- Left end wall of a stair climber's drive housing. It carries a shaft bearing. Positions are (rearward, upward) from the shaft's axis.
- Its outer face lies on a flat pad. M6 bolts come from there at (-14, 105), (14, 105) and (0, 82), and 6 mm dowels at (-16, 63) and (-16, 92).
- Bearing 17 x 47 x 14, its outer end 2.5 mm inboard of the pad.
- Sheet covers wrap the rim: front at -71.5, rear at 30, top at 148, bottom at -30, rounded about the shaft at the lower rear and sloping from (-71.5, 15) to (-23, -30). Their five M4 screws lie 4.5 mm inboard of the pad, at (30, 138), (30, 13), (-13, -30), (-37.7, -16.4) and (-71.5, 138). Foam 5 wide and 3 thick must be squeezed to 2.
- A controller tray takes M5 screws at (-35, 46) and (-35, 106).
- Bearing load up to 1.1 kN. Rain and grit outside.
- 1,000 a year.

The bearing sets the thickness. A seat 12 mm deep and a ledge of 2.5 make 14.5 mm, and the bearing stands 2 mm proud on the inboard side, where there is room. The ledge is bored to 40, which leaves 3.5 mm to stop the outer ring.

The outline is laser-cut from 6061 plate. Milling then gives what must be true: the faces, the seat, bored for a light press, and the reamed dowel holes that place the bearing.

A rebate 5 mm wide and 2 deep runs round the inboard rim. The 3 mm foam lies in it and is squeezed to 2 as the cover meets metal, so tightening the screws cannot crush it further. The cover screws sit beside the rebate and do not pierce the seal. Round the bearing, 4.5 mm of wall remain under it.

All bolts thread straight into the plate, so the closed housing needs no loose nuts. The tray's two M5 holes are blind, because the pad ends 22.5 mm from the shaft's line and they lie at 35: run right through, they would come out in the open, and rain could creep in along the threads. They are drilled 11 mm deep and tapped 9, and 2.2 mm of wall remain beyond the drill's point. An M5 x 10 screw through the 2 mm tray reaches 8 mm in. Threadlocker has only to keep it from shaking loose.

The part in CadQuery (millimetres):

```python
"""Left housing plate. x runs rearward and y upward, with the shaft's axis at x = 47, y = 0.
z = 0 is the inboard face, and the outer face, on the pad, is at z = -14.5."""

import cadquery as cq

PITCH = {4: 0.7, 5: 0.8}
LEAD = 0.5  # lead-in chamfers
DOWEL_D = 6
RAIL_X = 178
RAIL_D = 60
RAIL_V = 47
RAIL_BOLTS = ((33, 105), (61, 105))
HIDDEN_BOLT = (47, 82)
RAIL_DOWELS = ((31, 63), (31, 92))  # they place the plate, and with it the bearing
PLUG_W = 41
PLUG_IN = RAIL_X - PLUG_W / 2
CASE_T = 14.5
CASE_FRONT = -24.5
CASE_TOP = 148
CASE_KNEE = 15
CASE_TOE = 24
CASE_IN, CASE_R = PLUG_IN - CASE_T, RAIL_D / 2
CASE_REAR = RAIL_V + CASE_R
CASE_X, TOP_SCREW_U, LOW_SCREW_U, CHIN_SCREW, BOTTOM_SCREW_V = 153, 138, 13, 20, 34  # cover screws
GASKET_W = 5
REBATE = 2
INNER_BEARING = (17, 47, 14)
SEAT_GRIP, SEAT_FLOOR = 0.012, 2.5  # bearing seats are bored to N7
TRAY_SCREWS = (46, 106)
TRAY_SCREW_V = 12
X, Y, Z = cq.Vector(1, 0, 0), cq.Vector(0, 1, 0), cq.Vector(0, 0, 1)


def tapped_hole(at, along, d, depth, thread):
    """A blind hole from at, along a direction, as the drill and tap leave it. thread: its tapped depth."""
    r = d / 2
    core = r - PITCH[d] / 2
    profile = [(0, 0), (r, 0), (r, thread), (core, thread), (core, depth), (0, depth + core * 0.6)]
    tool = cq.Workplane("XZ").polyline(profile).close().revolve(360, (0, 0, 0), (0, 1, 0))
    return cq.Workplane(obj=tool.val().moved(cq.Plane(origin=at, normal=along).location))


CASE_CORNERS = [(CASE_REAR, CASE_TOP), (CASE_FRONT, CASE_TOP), (CASE_FRONT, CASE_KNEE), (CASE_TOE, -CASE_R), (CASE_REAR, -CASE_R)]
CHIN_WAY = cq.Vector(CASE_TOE - CASE_FRONT, -CASE_R - CASE_KNEE, 0).normalized()
CHIN_POINT = cq.Vector(CASE_TOE, -CASE_R, 0) - CHIN_WAY * CHIN_SCREW
REAR_SCREWS = [
    (cq.Vector(CASE_REAR, TOP_SCREW_U, 0), X),
    (cq.Vector(CASE_REAR, LOW_SCREW_U, 0), X),
    (cq.Vector(BOTTOM_SCREW_V, -CASE_R, 0), Y * -1),
]  # place and outward way
FRONT_SCREWS = [(cq.Vector(CASE_FRONT, TOP_SCREW_U, 0), X * -1), (CHIN_POINT, CHIN_WAY.cross(Z))]
COVER_SCREWS = REAR_SCREWS + FRONT_SCREWS

# the plate, with the gasket's rebate around its inner face
plate = (
    cq.Workplane("XY", origin=(0, 0, -CASE_T))
    .polyline(CASE_CORNERS)
    .close()
    .extrude(CASE_T - GASKET_W)
    .edges("|Z and (not (>X and <Y))")
    .fillet(3)
    .edges("|Z and >X and <Y")
    .fillet(CASE_R)
    .faces(">Z")
    .wires()
    .toPending()
    .offset2D(-REBATE)
    .extrude(GASKET_W)
)

# bearing seat, and the bore through its shoulder
seat_r = (INNER_BEARING[1] - SEAT_GRIP) / 2
sink_r = INNER_BEARING[1] / 2 + LEAD
seat_depth = CASE_T - SEAT_FLOOR
through_r = 40 / 2
seat = (
    cq.Workplane("XZ", origin=(RAIL_V, 0, 0))
    .polyline([
        (0, 0),
        (sink_r, 0),
        (seat_r, seat_r - sink_r),
        (seat_r, -seat_depth),
        (through_r, -seat_depth),
        (through_r, -CASE_T),
        (0, -CASE_T),
    ])
    .close()
    .revolve(360, (0, 0, 0), (0, 1, 0))
)
plate = plate.cut(seat)

# dowels and rail bolts
plate = (
    plate.copyWorkplane(cq.Workplane("XY"))
    .pushPoints(RAIL_DOWELS)
    .hole(DOWEL_D)
    .copyWorkplane(cq.Workplane("XY"))
    .pushPoints([*RAIL_BOLTS, HIDDEN_BOLT])
    .hole(6)
)

for u in TRAY_SCREWS:
    plate = plate.cut(tapped_hole(cq.Vector(TRAY_SCREW_V, u, 0), Z * -1, 5, 11, thread=9))  # blind, to keep the rain out

for p, out in COVER_SCREWS:
    plate = plate.cut(tapped_hole(p - Z * (CASE_X - CASE_IN), out * -1, 4, 7, thread=5.8))

result = plate
```
